This part is the upper bearing of a hand-cranked M12 screw jack, which lifts a wheeled field instrument off its feet. The screw turns in it, and it must itself tilt by about 2° as the jack extends. The datum is the point where the screw's axis crosses the tilt axis.

- Screw: stainless journal 11.94 mm across and 24.2 mm long. Below it is an 18 mm shoulder at -12; above it the crank's 18 mm stem begins at +12.2.
- Side supports: two steel cheeks, 3 mm thick, inner faces 19 mm either side of the datum, each with a 6.03 mm hole on the tilt axis.
- Thrust: 1.9 kN upward from the shoulder, shocks included. Cranking is done at about 0.4 kN.
- Dust and damp, rarely greased.
- Two are needed each year.

The part must take thrust from a turning stainless shoulder and pass it sideways into two thin cheeks. I mill it from C360 brass, which runs against stainless steel without galling and machines easily.

It is a plain block, 24 x 37 x 24 mm. The 24 mm height leaves 0.2 mm of end play between shoulder and crank. The 37 mm width leaves 0.5 mm to each cheek, enough to tilt without rubbing. The bore is reamed to 12 mm, 0.06 mm over the journal, with 6 mm of brass beside it.

The shoulder bears on a ring 18 mm outside and 12 mm inside: 1900 / 141 = 13 MPa.

For the tilt axis, each side has a 5.98 mm hole, 10 mm deep, for a pressed 6 mm dowel that turns in the cheek. Each dowel carries 950 N, or 34 MPa in shear. The blind holes stop 2.5 mm short of the bore, so a dowel can't touch the journal.

The part in build123d (millimetres):

```python
"""Jack swivel."""

from build123d import *

TIGHT = -0.02
SWIVEL_W = 24
TRUNNION_D = 6
TRUNNION_PLAY = 0.5
JOURNAL_D = 12
BEAM_IN = 19
Y = Vector(0, 1, 0)
DOWN = (Align.CENTER, Align.CENTER, Align.MAX)


def facing(point, way):
    """A place whose z looks out of a face, for a hole."""
    return Location(Plane(Vector(point), z_dir=way))


def hole(d, depth, lead=0.0):
    """A flat-bottomed or through hole below each current place, with its lead-in."""
    Cylinder(d / 2, depth, align=DOWN, mode=Mode.SUBTRACT)
    if lead:
        Cone(d / 2, d / 2 + lead, lead, align=DOWN, mode=Mode.SUBTRACT)


def trunnion_holes(half, depth):
    with Locations([facing((0, s * half, 0), s * Y) for s in (-1, 1)]):
        hole(TRUNNION_D + TIGHT, depth)


with BuildPart() as part:
    Box(SWIVEL_W, 2 * (BEAM_IN - TRUNNION_PLAY), SWIVEL_W)
    Hole(JOURNAL_D / 2)
    trunnion_holes(BEAM_IN - TRUNNION_PLAY, 10)

result = part.part
```
